- The panel carries the controls at the back of an indoor robot, sunk behind a window in the rear cover. Datum: the window's centre; x toward the robot's left, z up.
- Window: 318 × 76 mm, with a frame 2 mm thick inside it that ends 1.5 mm short of the panel.
- Support: four M5 pillars at x = ±61, z = −21 and +5.
- To carry: three push buttons, a network socket and a charging socket, each in a 22.3 mm hole with a 29 mm face; a keyed main switch, 22.3 mm hole, 44 mm square behind; two breakers with 10 mm bushes, bodies 15 × 34 mm.
- Also an emergency stop on a plinth 68 × 46 mm, held by two M4 screws 56 mm apart; the button's body, 21 mm in diameter, passes through the panel. A hand may strike it with 300 N.
- Wiped with disinfectant.
- 100 a year.

The blow on the stop button sets the thickness. The button sits at x = 128, beyond the pillars, with its plinth upright so that 68 mm fits the window's height.

The weakest section lies at x = 88, where two button holes leave 84 − 44.6 = 39.4 mm. The moment there is 300 × 40 = 12,000 N mm. In 4 mm plate that gives 12,000 / 105 mm³ = 114 MPa, about half the yield of 6061-T6. A 3 mm plate would reach 203 MPa.

A flat laser-cut plate is enough, with M4 threads for the plinth. At 330 × 84 mm it overlaps the window by 6 mm at the ends and 4 mm above and below, so it backs the frame's edge all round.

The main switch takes the middle, with a slot for its key and a breaker 35 mm to each side. The buttons and the network socket stand in pairs at x = ±88, 32 mm apart, which leaves 3 mm between their faces. The charging socket is at −126, far from the stop.

The model, in FreeCAD:

```python
"""Rear panel. Thick enough for a blow on a stop button.

Drawn in the robot's place: z counts from the floor, so the window's centre is at x = 0, z = 142; y counts from the robot's middle toward its rear, and the panel's outer face is at y = 353.
"""

import FreeCAD as App
import Part
from FreeCAD import Vector

SIDES = (1, -1)
CLEAR = {3: 3.4, 4: 4.5, 5: 5.5, 6: 6.6, 8: 9}  # clearance holes by screw size
PANEL_HOLE, PANEL_KEY = 22.3, (3.2, 24.1)  # IEC 60947-5-1 buttons, and the keyway of one that is turned
EAR_X = 61
BAR_Z = 134
THICK = 4
THICK_BEND = 2 * THICK
SHELF_Y = 317
EAR_Y = SHELF_Y + THICK_BEND + THICK
EAR_HOLE_ZS = (BAR_Z - 13, BAR_Z + 13)
PANEL_W, PANEL_H, PANEL_T, PANEL_Z, PANEL_STANDOFF = 330, 84, 4, 142, 20  # sunk: only the stop button stands out of the cover
PANEL_Y = EAR_Y + PANEL_STANDOFF + PANEL_T
BUTTON_X, BUTTON_ZS, STOP_AT, CHARGE_AT = 88, (162, 130), (128, PANEL_Z), (-126, 150)
BREAKER_XS = (35, -35)
BREAKER_HOLE = 10.3
PLINTH_SCREW = 28
REAR_STOP_SCREWS = [(STOP_AT[0], STOP_AT[1] + i * PLINTH_SCREW) for i in SIDES]
BUTTONS = [(i * BUTTON_X, z) for i in SIDES for z in BUTTON_ZS]  # power, reset, brake release, network
PANEL_DEVICES = [*BUTTONS, CHARGE_AT, (0, PANEL_Z), STOP_AT]
EAR_HOLES = [(i * EAR_X, z) for i in SIDES for z in EAR_HOLE_ZS]


def holes(radius, places):
    return [Part.makeCylinder(radius, PANEL_T, Vector(x, PANEL_Y - PANEL_T, z), Vector(0, 1, 0)) for x, z in places]


panel = Part.makeBox(PANEL_W, PANEL_T, PANEL_H, Vector(-PANEL_W / 2, PANEL_Y - PANEL_T, PANEL_Z - PANEL_H / 2))
panel = panel.makeFillet(6, [e for e in panel.Edges if abs(e.Length - PANEL_T) < 0.01])
panel = panel.cut([
    *holes(PANEL_HOLE / 2, PANEL_DEVICES),
    *holes(CLEAR[5] / 2, EAR_HOLES),
    *holes(BREAKER_HOLE / 2, [(x, PANEL_Z) for x in BREAKER_XS]),
    *holes(2, REAR_STOP_SCREWS),  # M4
])
keyway = Part.makeBox(PANEL_KEY[0], PANEL_T, PANEL_KEY[1] - PANEL_HOLE / 2, Vector(-PANEL_KEY[0] / 2, PANEL_Y - PANEL_T, PANEL_Z))
panel = panel.cut(keyway).removeSplitter()

result = panel
Part.show(result)
```
